- This piece closes the cabinet below the rear door of a cleanroom pass box and carries that door's lower hinge.
- Datum: middle of the doorway, floor, and the cabinet's rear face, seen from outside.
- It fills the space between two posts 530 mm apart, from the floor to the doorway's lower edge at 37. A flat door frame stands 35 in from the rear face.
- The pivot is 250 to the right and 8 deep. Its hinge plate covers 215 to 264 to the right and 0.5 to 34.5 deep.
- Three M5 screws hold that plate, at (right, deep) 224.5, 14.5; 224.5, 27; and 244, 27. They enter a loose tapped plate 5 thick underneath, which is set by up to 1.5 mm either way after the cabinet is welded, then fixed from above.
- Load: 900 N level at the pivot when someone leans on the open door.
- Wiped daily with 70% alcohol; 15 to 30 °C.
- Yearly need: 600.

A shallow pan in 1.2 mm 304 does this job: a face 530 x 37 with four flanges, laser cut and folded. The top flange is the doorway's sill and runs the full 35 back to the door frame. The end flanges lie against the posts, so each has an edge to weld. The lower flange is 12 deep.

The hinge must be placed more closely than a welded cabinet can promise. I therefore put no threads in the sill. M5 in 1.2 mm would have one and a half turns, too few to clamp a hinge that takes 900 N. The threads are in the loose plate below, and the sill has 8 mm holes that let the 5 mm screws move 1.5 either way.

Two further holes of 6 mm, 16 deep from the face, take plug welds once the tapped plate is set. They lie under the hinge plate, so the welds are ground flush and then covered. The corners are relieved for folding and closed by weld.

CAD program (CadQuery, mm):

```python
"""Rear sill; the origin is the middle of its face, 18.5 above the floor, with x to the right from outside, y up and z out of the cabinet."""

import cadquery as cq

WIDTH = 610
T = 1.2  # cabinet sheet, bent at an inside radius of one thickness
POST, SILL, RECESS = 40, 37, 35  # width of a post, height of a sill, depth of a doorway
SILL_FOOT = 12
CORNER_RELIEF, CORNER_GAP = 2 * T + 0.6, 0.15  # of folded pans, closed by the corner weld
DOORWAY_W = WIDTH - 2 * POST
HINGE_CLEARANCE = 8
PLUG_WELDS, PLUG_WELD_D = [(-252, 16), (-238, 16)], 6  # they fix each backing once it is set, and are ground flush under the hinge plate
HINGE_SCREWS = [(-224.5, 14.5), (-224.5, 27), (-244, 27)]  # x and depth in the doorway, clear of the open door
BOTH = (-1, 1)


def channel(plane, w, leg):
    """Channel section with its back on y = 0 and its legs toward -y."""
    return (
        cq.Workplane(plane)
        .moveTo(w / 2, -leg)
        .lineTo(w / 2, -2 * T)
        .tangentArcPoint((-2 * T, 2 * T))
        .lineTo(2 * T - w / 2, 0)
        .tangentArcPoint((-2 * T, -2 * T))
        .lineTo(-w / 2, -leg)
        .lineTo(T - w / 2, -leg)
        .lineTo(T - w / 2, -2 * T)
        .tangentArcPoint((T, T))
        .lineTo(w / 2 - 2 * T, -T)
        .tangentArcPoint((T, -T))
        .lineTo(w / 2 - T, -leg)
        .close()
    )


def pan(w, h, deep):
    """Sheet pan with its face on z = 0 and four walls toward -z; the corners are relieved."""
    tray = cq.Workplane("XY")
    for plane, across, along in (("XZ", w, h), ("YZ", h, w)):
        bent = channel(plane, across, deep).extrude(along / 2 - 2 * T, both=True)
        walls = (
            cq.Workplane(plane)
            .pushPoints([(i * (across - T) / 2, -(deep + CORNER_RELIEF) / 2) for i in BOTH])
            .rect(T, deep - CORNER_RELIEF)
            .extrude(along / 2 - T - CORNER_GAP, both=True)
        )
        tray = tray.add(bent.union(walls)) if not tray.solids().vals() else tray.union(bent).union(walls)
    return tray


def hinge_holes(hand):
    """Holes for a hinge plate and its backing, seen from below; hand is 1 where the hinge lies to the left from outside."""
    wall = cq.Workplane("XZ", origin=(0, SILL / 2, 0))
    screws = wall.pushPoints([(hand * x, -deep) for x, deep in HINGE_SCREWS]).circle(HINGE_CLEARANCE / 2).extrude(T)
    welds = wall.pushPoints([(hand * x, -deep) for x, deep in PLUG_WELDS]).circle(PLUG_WELD_D / 2).extrude(T)
    return screws.union(welds)


hand = -1

foot_cut = cq.Workplane("XY", origin=(0, -SILL / 2, -SILL_FOOT - RECESS)).box(
    DOORWAY_W, 2 * T, RECESS, centered=(True, True, False)
)

result = pan(DOORWAY_W, SILL, RECESS).cut(foot_cut).cut(hinge_holes(hand))
```
